- Closes the top rear of a 1U rack drawer, holds its two side rails apart and carries a connector box.
- Datums: centre line (x), front post face (y), bottom of the rack unit (z).
- Rails: inner faces at x = ±216.3, ending at y = 470, with 3.4 mm holes at y = 425 and 458, z = 34. Screws come from outside.
- Box: outer faces of its front and rear walls at y = 414.3 and 468.7, up to z = 41.6. Each wall has M3 nuts at x = ±60 and ±180, z = 34.
- The box's front wall is open from x = 85 to 172. Harnesses need the part beyond x = 145; the rest should be shut. A floor tab, top at z = 2, passes out below.
- Top limit: z = 43.6.
- To be left clear below: the ball slides on the rails' inner faces, up to z = 26.3 and back to y = 462, and the vents in the box's rear wall, also up to z = 26.3.
- Load: the box, about 0.6 kg, and pulls on its plugs.
- Still, dry air; 2,000 needed yearly.

One bent sheet can be lid, cross-tie and hanger at once. It is 1 mm DC01, laser-cut, bent on all four edges and powder-coated.

Outside it measures 432.6 x 57 mm, so its side skirts lie flat on the rails and set their distance. The front and rear skirts pass 0.3 mm outside the box's walls, enough for two coated sheets to go into each other.

The skirts reach down to z = 28, 1.7 mm above the slides and the vents. That leaves about 4 mm of metal below the 4.2 mm holes in the sides, which take M3 clinch nuts, so the rail screws need no loose nuts inside. The front and rear skirts have plain 3.4 mm holes for the box's screws.

The opening in the box is shut by a tongue on the front skirt, from x = 80 to 145. It ends at z = 3, 1 mm above the floor tab, and leaves 27 mm for the harnesses. A separate closing plate would need its own screws.

The model, in CadQuery:

```python
"""Rear cover."""

import math

import cadquery as cq

UNIT_H = 43.6
RACK_W = 482.6
RAIL_X = 216.3
RAIL_L = 470
M3 = 3.4
CLINCH_M3 = 4.2
SHEET_T = 1
PAN_Z = 1
BOX_Y = (413, RAIL_L)
BOX_SCREWS = (-180, -60, 60, 180)
BOX_SCREW_Z = 34
COVER_SCREWS = (425, 458)
COVER_Z = 28
TAB_X = (87, 170)
CABLE_WAY_X = 145
BOX_FLOOR_Z = PAN_Z + SHEET_T


def flange(a, b, face, to, t):
    """A square bend of inside radius t on the edge a to b of a plate that lies to its left; from the plate's outer face down to z = to."""
    along, reach = cq.Vector(*b) - cq.Vector(*a), 2 * t
    plane = cq.Plane(
        origin=(*a, face), xDir=along.cross(cq.Vector(0, 0, 1)), normal=along * -1
    )
    s = math.sqrt(0.5)
    return (
        cq.Workplane(plane)
        .threePointArc((reach * s, reach * (s - 1)), (reach, -reach))
        .lineTo(reach, to - face)
        .lineTo(reach - t, to - face)
        .lineTo(reach - t, -reach)
        .threePointArc(((reach - t) * s, (reach - t) * s - reach), (0, -t))
        .close()
        .extrude(-along.Length)
    )


t = SHEET_T
x, front, rear = RAIL_X - 2 * t, BOX_Y[0] + 2 * t, BOX_Y[1] - 2 * t
corners = [(-x, front), (x, front), (x, rear), (-x, rear)]
cover = (
    cq.Workplane("XY", origin=(0, (front + rear) / 2, UNIT_H))
    .rect(2 * x, rear - front)
    .extrude(-t)
)
for a, b in zip(corners, corners[1:] + corners[:1]):
    cover = cover.union(flange(a, b, UNIT_H, COVER_Z, t))

# a tongue shuts the box's wall, up to the cables' way
x0, x1 = TAB_X[0] - 7, CABLE_WAY_X
z0, z1 = BOX_FLOOR_Z + 1, BOX_SCREW_Z
tongue = (
    cq.Workplane("XZ", origin=(0, BOX_Y[0], 0))
    .center((x0 + x1) / 2, (z0 + z1) / 2)
    .rect(x1 - x0, z1 - z0)
    .extrude(-t)
    .edges("|Y")
    .fillet(2)
)

box_holes = (
    cq.Workplane("XZ")
    .pushPoints([(u, BOX_SCREW_Z) for u in BOX_SCREWS])
    .circle(M3 / 2)
    .extrude(RACK_W, both=True)
)
cover_holes = (
    cq.Workplane("YZ")
    .pushPoints([(y, BOX_SCREW_Z) for y in COVER_SCREWS])
    .circle(CLINCH_M3 / 2)
    .extrude(RACK_W, both=True)
)

result = cover.union(tongue).cut(box_holes).cut(cover_holes)
```
